Between the collision sensor on a welding robot's tool flange and the torch's clamp we need a rigid link that puts the torch back in the same place after every change.

Datum: centre of the sensor's front face, x forward along the flange axis, z up. The sensor has two M6 threads at z = ±13 and two 4 mm pins standing out 6 mm, at y = −10, z = −19 and y = 10, z = 19. The clamp's flat back is centred at x = 101, z = 190; it faces down, tilted 15° out of level so that the torch's nose dips. It is fixed by two M6 screws 18 mm apart along the torch, 11 mm into our part, and located by two 4 mm pins, 20 mm apart across and 30 along.

Torch and sensors weigh about 3 kg; allow 150 N for jerks. Heat and spatter nearby. 400 a year.

Place matters here, not strength. The link is one piece of 6061, milled from 30 mm plate with the whole side outline in one plane. That thickness leaves 3 mm of metal outside the pins, which sit 10 mm off the middle.

A slanting strut about 38 mm wide joins the two ends. 150 N at 200 mm gives 30,000 / (30 × 38² / 6) = 4 MPa. Sideways, the weaker way, the same force bends it by 150 × 200³ / (3 × 69,000 × 38 × 30³ / 12) = 0.07 mm, so it hardly flexes.

The foot is 28 mm thick, and its two screws go in from the front beside the strut. One sensor pin enters a round hole. The other enters a slot that points at it, so a small error in their distance doesn't bind, while the angle stays fixed. The upper end is cut at the torch's 15° and carries two M6 threads and two tight holes for the clamp's pins. For the foot's holes the part is stood up; the slanted end is drilled in a jig. Tumbling breaks the edges, and anodising protects the surface.

CAD program (build123d, mm):

```python
"""Torch arm.

The sensor's screws and pins and the clamp's middle are placed from the wrist's centre, 170 behind the sensor's front face, with x forward and z up.
The part itself is drawn lying on its side: x as before, y up, and z across, from 0 on the side at y = 15 to 30 on the side at y = -15.
The clamp's own screws and pins are placed from its middle, with x from its back toward the torch and z toward the cable.
"""

import math
from typing import NamedTuple
from build123d import *

WRIST_L = 105
LEAD = 0.5
PITCH = {3: 0.5, 4: 0.7, 5: 0.8, 6: 1, 8: 1.25, 10: 1.5, 12: 1.75, 16: 2, 20: 2.5}
TAP_DRILL = {3: 2.5, 4: 3.3, 5: 4.2, 6: 5, 8: 6.8, 10: 8.5, 12: 10.2, 16: 14, 20: 17.5}
CLEARANCE = {3: 3.4, 4: 4.5, 5: 5.5, 6: 6.6, 8: 9, 10: 11, 12: 13.5, 16: 17.5, 20: 22}
COUNTERBORE = {3: 6.5, 4: 8, 5: 10, 6: 11, 8: 15, 10: 18, 12: 20, 16: 26, 20: 40}
SLOT_LONGER, SLOT_WIDER = 1.5, 0.02  # a dowel's slot, beyond the dowel's diameter
WAYS = {"+x": ((0, 1, 0), (1, 0, 0)), "-x": ((0, -1, 0), (-1, 0, 0)), "+y": ((-1, 0, 0), (0, 1, 0)),
        "-y": ((1, 0, 0), (0, -1, 0)), "+z": ((1, 0, 0), (0, 0, 1)), "-z": ((1, 0, 0), (0, 0, -1))}
FLIP = Rot(180, 0, 0)


def facing(way, x=0, y=0, z=0):
    """A frame on a face that looks that way; on upright faces its y points up."""
    return Plane((x, y, z), *WAYS[way]).location


def lift(z):
    return Pos(0, 0, z)


def spots(at, *points):
    return [at * Pos(*p) for p in points]


def between(source, target):
    """Carries places from one frame into another."""
    return target.inverse() * source


class Cut(NamedTuple):
    """A machined feature that stands on its floor: face, seat, deep seat, bore, slot, hole, blind, spot, ream or tap. size is a diameter, or width, length and corner radius."""
    kind: str
    floor: Location
    size: float | tuple
    height: float
    spigot: float = 0  # diameter left standing in the middle of a face
    run_out: float = 0  # tap drill below the thread

    def moved(self, by):
        return self._replace(floor=by * self.floor)


def tapped(places, d, depth, through=False):
    return [Cut("tap", p * lift(-depth), d, depth, run_out=0 if through else 2 * PITCH[d]) for p in places]


def sunk(kind, places, d, depth):
    return [Cut(kind, p * lift(-depth), d, depth) for p in places]


def dowel_slot(at, towards, d, depth):
    """A slot that clocks a piece on a dowel; it points at the hole or spigot that places the piece, and takes up the error in their distance."""
    x, y, _ = between(towards, at).position
    return sunk("slot", [at * Rot(0, 0, math.degrees(math.atan2(y, x)))], (d + SLOT_LONGER, d + SLOT_WIDER, d / 2 - 0.1), depth)


def hole_and_slot(places, d, depth, side=Location()):
    """What goes over a pair of dowels."""
    first, second = [p * side for p in places]
    return sunk("ream", [first], d, depth) + dowel_slot(second, first, d, depth)


class Screws(NamedTuple):
    """A set of like screws: the faces under their heads, their size, the thickness that they clamp, and that of a washer on the face."""
    places: list
    d: int
    length: int
    grip: float
    washer: float = 0

    def moved(self, by):
        return self._replace(places=[by * p for p in self.places])

    def holes(self, depth=None):
        return sunk("hole", self.places, CLEARANCE[self.d], depth or self.grip)

    def holes_from_behind(self):
        return [Cut("hole", p * FLIP, CLEARANCE[self.d], self.grip) for p in self.places]

    def counterbores(self, height, skip=0):
        return [Cut("spot", p * lift(-skip), COUNTERBORE[self.d], height) for p in self.places]

    def taps(self, through=0):
        return tapped([p * lift(-self.grip) for p in self.places], self.d, through or self.length - self.washer - self.grip + 2 * PITCH[self.d], bool(through))


def machined(cuts):
    """The metal that these features take away."""
    solids = []
    for cut in cuts:
        if isinstance(cut.size, tuple):
            with BuildSketch() as outline:
                RectangleRounded(*cut.size)
            tool = Solid.extrude(outline.face(), (0, 0, cut.height))
        else:
            r, h, core = cut.size / 2, cut.height, cut.spigot / 2
            foot = [(0, -cut.run_out), (TAP_DRILL[cut.size] / 2, -cut.run_out), (TAP_DRILL[cut.size] / 2, 0)] if cut.run_out else [(core, 0)]
            mouth = [(r, h - LEAD), (r + LEAD, h)] if cut.kind == "seat" else [(r, h)]
            tool = turned([*foot, (r, 0), *mouth, (core, h)], 0)
        solids.append(cut.floor * tool)
    return solids


def eased(profile, edge):
    """A profile of (radius, z), drawn anticlockwise, with its square outside corners chamfered."""
    out = []
    for a, b, c in zip(profile[-1:] + profile[:-1], profile, profile[1:] + profile[:1]):
        u, v = (Vector(b) - Vector(a)), (Vector(c) - Vector(b))
        square = edge and b[0] > 0 and u.normalized().cross(v.normalized()).Z > 0.99 and min(u.length, v.length) > 2 * edge
        out += [tuple(Vector(b) - u.normalized() * edge)[:2], tuple(Vector(b) + v.normalized() * edge)[:2]] if square else [b]
    return out


def turned(profile, edge=LEAD):
    """A body of revolution about z."""
    return Solid.revolve(Face(Wire.make_polygon([(r, 0, z) for r, z in eased(profile, edge)])), 360, Axis.Z)


def outline(*points):
    """A face through corners (x, y), or (x, y, radius) where they are rounded."""
    with BuildSketch() as sketch:
        Polygon(*[p[:2] for p in points], align=None)
        for x, y, *radius in points:
            if radius:
                fillet(sketch.vertices().sort_by_distance((x, y, 0))[0], radius[0])
    face = sketch.face()
    return face if face.normal_at().Z > 0 else -face


MOUNT_DOWEL, MOUNT_DOWEL_DEPTH = 4, 7


def dowelled(places, side=Location()):
    """Holes that hold the two dowels 4 x 12 of each joint of the mount, on its near side or with FLIP on its far side."""
    return sunk("ream", [p * side for p in places], MOUNT_DOWEL, MOUNT_DOWEL_DEPTH)


ADAPTOR_T = 10
SHOCK_L = 55
TORCH_TILT = 15
TORCH_ARM_T = 30
TORCH_AT = Pos(280, 0, 223) * Rot(0, TORCH_TILT - 90, 0)  # middle of the clamp; z runs toward the cable
CLAMP_BACK = 34
ARM_FOOT = WRIST_L + ADAPTOR_T + SHOCK_L
TORCH_ARM_AT = facing("-y", y=TORCH_ARM_T / 2)
TORCH_ARM_SCREWS = Screws(spots(facing("+x", ARM_FOOT + 28), (0, -13), (0, 13)), 6, 40, 28)
HOLDER_SCREWS = Screws(spots(facing("+x", 9 - CLAMP_BACK), (0, -9), (0, 9)), 6, 20, 9)
TORCH_ARM_DOWELS, HOLDER_DOWELS = spots(facing("+x", ARM_FOOT), (-10, -19), (10, 19)), spots(facing("+x", -CLAMP_BACK), (-10, -15), (10, 15))
TORCH_ARM_CUTS = [c.moved(TORCH_ARM_AT.inverse()) for c in TORCH_ARM_SCREWS.holes_from_behind() + HOLDER_SCREWS.moved(TORCH_AT).taps()
                  + hole_and_slot(TORCH_ARM_DOWELS, MOUNT_DOWEL, MOUNT_DOWEL_DEPTH, FLIP) + dowelled([TORCH_AT * p for p in HOLDER_DOWELS])]

end = [(p.X, p.Z) for p in ((TORCH_AT * Pos(-CLAMP_BACK - back, 0, z)).position for back, z in ((24, -20), (0, -20), (0, 20), (24, 20)))]
with BuildPart() as arm:
    extrude(outline((ARM_FOOT, -24), (ARM_FOOT + 28, -24, 4), (ARM_FOOT + 28, 26, 12), (*end[0], 20), *end[1:3], (*end[3], 20), (ARM_FOOT + 4, 62, 12), (ARM_FOOT, 26)), amount=TORCH_ARM_T)
    add(machined(TORCH_ARM_CUTS), mode=Mode.SUBTRACT)

result = arm.part
```
